- Job: one of a pair of lugs that hold the upper eye of a suspension damper to the side wall of a welded steel car frame.
- Datum: outer face of the wall, and the middle of a steel bar welded along it. The bar is 40 high and 10 thick, and stays in one piece.
- Damper eye: 24 wide, M12 bolt, its middle 79 out from the wall and 24 above the bar's middle.
- The 3 mm wall is flat from 46 above the bar's middle to 100 below it. A frame tube backs it at the eye's height.
- The spring's end plate, 80 across, starts 20 from the eye's middle. The damper runs down and outward, 23 to 29 degrees off vertical.
- Load: 10 kN along the damper, shared by two lugs.
- Wet, salted roads.
- 160 a year.

Each lug takes 5 kN at an eye 79 mm from a thin wall, so the root matters most. I cut it from 6 mm S355, which welds to the frame without special care. Laser cutting gives the odd outline at no tooling cost.

A notch lets the lug straddle the bar. It is welded to the wall above and below and to the bar along the notch, and a 45 mm tail runs on down the wall to spread the moment. The weld to the bar is needed: at the notch's lower corner only 12 mm of lug leads to the tail, and the 26 mm above the bar alone would see 4.5 kN x 69 mm over 680 mm³, about 460 MPa, where S355 yields at 355. With that weld the root is 66 mm high even without the tail, and the same moment over 4,400 mm³ gives about 70 MPa.

The most loaded section outside the root is 47 mm high and 50 mm from the eye. There 4.5 kN x 50 mm over 2,200 mm³ gives about 100 MPa, and the thrust along the lug adds under 10.

The lower edge rises toward the eye and is rounded at 14 mm, which keeps it off the spring's end plate. The hole is 12.5 mm, so the bolt still passes through both lugs after welding.

The model, in build123d:

```python
"""Damper lug."""

from functools import cache
from build123d import *

TUB_X = 287
TUB_TOP = 528
TUB_T = 3
UPPER_PIVOT_Z = 476
PIVOT_BAR = (10, 200, 40)
LUG_HOLE = 12.5
DAMPER_LUG_T = 6
DAMPER_LUG_TAIL = 45  # down the frame's wall, behind the spring
STRUT_HEAD = (366, 500)
LOW = (Align.CENTER, Align.CENTER, Align.MIN)


def outline(plane, points):
    """A closed outline on a plane; a third number rounds that corner."""
    with BuildSketch() as shape:
        with BuildLine():
            Polyline(*dict.fromkeys(p[:2] for p in points), close=True)
        make_face()
        for x, y, r in [p for p in points if len(p) == 3]:
            fillet(shape.vertices().sort_by_distance((x, y, 0))[0], r)
    face = shape.face()
    return plane * (face if face.normal_at().Z > 0 else -face)


def rods(plane, points, d, z0, z1, mode=Mode.ADD):
    """Round bosses from height z0 to z1 over the plane."""
    with Locations(*[plane.location * Pos(x, y, min(z0, z1)) for x, y in points]):
        Cylinder(d / 2, abs(z1 - z0), align=LOW, mode=mode)


def holes(plane, points, d, z0, z1):
    rods(plane, points, d, z0, z1, Mode.SUBTRACT)


def slab(plane, points, t, mode=Mode.ADD):
    extrude(outline(plane, points), t, dir=plane.z_dir, mode=mode)


@cache
def make_damper_lug():
    """x runs out from the car's middle and z up from the ground: the wall's outer face is x = 287, and the bar's middle is z = 476.

    The lug straddles the bar, and is welded to it and to the wall above and below.
    """
    (x, z), bar, seat = STRUT_HEAD, TUB_X + PIVOT_BAR[0], UPPER_PIVOT_Z + PIVOT_BAR[2] / 2
    under = seat - PIVOT_BAR[2] - 0.5
    with BuildPart() as lug:
        slab(Plane.XZ, [(TUB_X, seat), (bar, seat), (bar, under), (TUB_X, under), (TUB_X, under - DAMPER_LUG_TAIL), (TUB_X + 6, under - DAMPER_LUG_TAIL), (bar + 19, seat - 23, 8),
                        (x + 10, z - 17, 14), (x + 23, z + 15, 14), (TUB_X, TUB_TOP - 2 * TUB_T)], DAMPER_LUG_T)
        holes(Plane.XZ, [STRUT_HEAD], LUG_HOLE, 0, DAMPER_LUG_T)
    return lug.part


result = make_damper_lug()
```
